This part closes the underside of a robot arm's cast base and anchors the cable harness inside. The base stands on a flat bench; its opening is 186 × 102 mm and lies in a channel 124 mm wide and 7 mm deep. From the opening's centre, with X lengthwise, M4 threads lie at X −71, 0 and 71 with Y ±56, and at X ±98 with Y 0. A nitrile gasket, 0.8 mm thick when squeezed, lies between. A saddle for a 12 mm cable sits inside at X 41, Y −33, with two M3 screws 24 mm apart in Y and 2 mm thick ears. Nothing may touch the bench. The unit is hosed down between hires. Yearly need: 300.

A cover in a 7 mm recess has to be thin, but it must also press a gasket evenly between screws up to 71 mm apart. Steel is about three times as stiff as aluminium of the same thickness, so the plate is 3 mm mild steel, laser-cut and zinc-plated against water.

It measures 206 × 122 mm, which laps the opening by 10 mm all round and leaves 1 mm to each side of the channel. Eight Ø4.5 holes match the base. With the gasket, the plate takes up 3.8 mm of the recess. A button head 2.2 mm high then still clears the bench by 1 mm.

The saddle's two M3 threads are tapped through the plate in a jig. Three millimetres gives six turns, and a 5 mm screw under a 2 mm ear ends flush below. No nuts or welded studs are needed. But these two threads and the eight in the base all open into the inside, and water from the hose could creep along them. All ten screws therefore go in with medium-strength thread locker, which fills the threads and so seals them too. They still come out with a hand key, and need fresh locker each time they go back.

The part in FreeCAD (millimetres):

```python
"""Floor plate. The opening's centre lies at X -19, Y 0; Z 0 is the underside, and Z points up into the base.
The saddle's two screws and the plate's eight go in with thread locker, which also seals their threads against water."""

import FreeCAD as App
import Part
from FreeCAD import Vector

CLEAR = {3: 3.4, 4: 4.5, 5: 5.5, 6: 6.6}

FLOOR_X, FLOOR_HALF, FLOOR_RIM, FLOOR = (-112, 74), 51, 10, 3
BASE_FLOOR_TAPS = ([(x, way * (FLOOR_HALF + FLOOR_RIM / 2)) for x in (-90, -19, 52) for way in (1, -1)]
                   + [(x + way * FLOOR_RIM / 2, 0) for x, way in zip(FLOOR_X, (-1, 1))])
SADDLE_AT = (22, -33)
SADDLE_SPOTS = [(0, 12), (0, -12)]
FLOOR_SADDLE_TAPS = [(SADDLE_AT[0] + x, SADDLE_AT[1] + y) for x, y in SADDLE_SPOTS]


def drill(d, spots):
    """Cylinders that cut through the whole plate."""
    return [Part.makeCylinder(d / 2, FLOOR + 2, Vector(x, y, -1)) for x, y in spots]


plate = Part.makeBox(FLOOR_X[1] - FLOOR_X[0] + 2 * FLOOR_RIM, 2 * (FLOOR_HALF + FLOOR_RIM), FLOOR,
                     Vector(FLOOR_X[0] - FLOOR_RIM, -FLOOR_HALF - FLOOR_RIM, 0))
plate = plate.makeFillet(8, [e for e in plate.Edges if e.BoundBox.ZLength > FLOOR / 2])
plate = plate.cut(drill(CLEAR[4], BASE_FLOOR_TAPS) + drill(3, FLOOR_SADDLE_TAPS))

result = plate
Part.show(result)
```
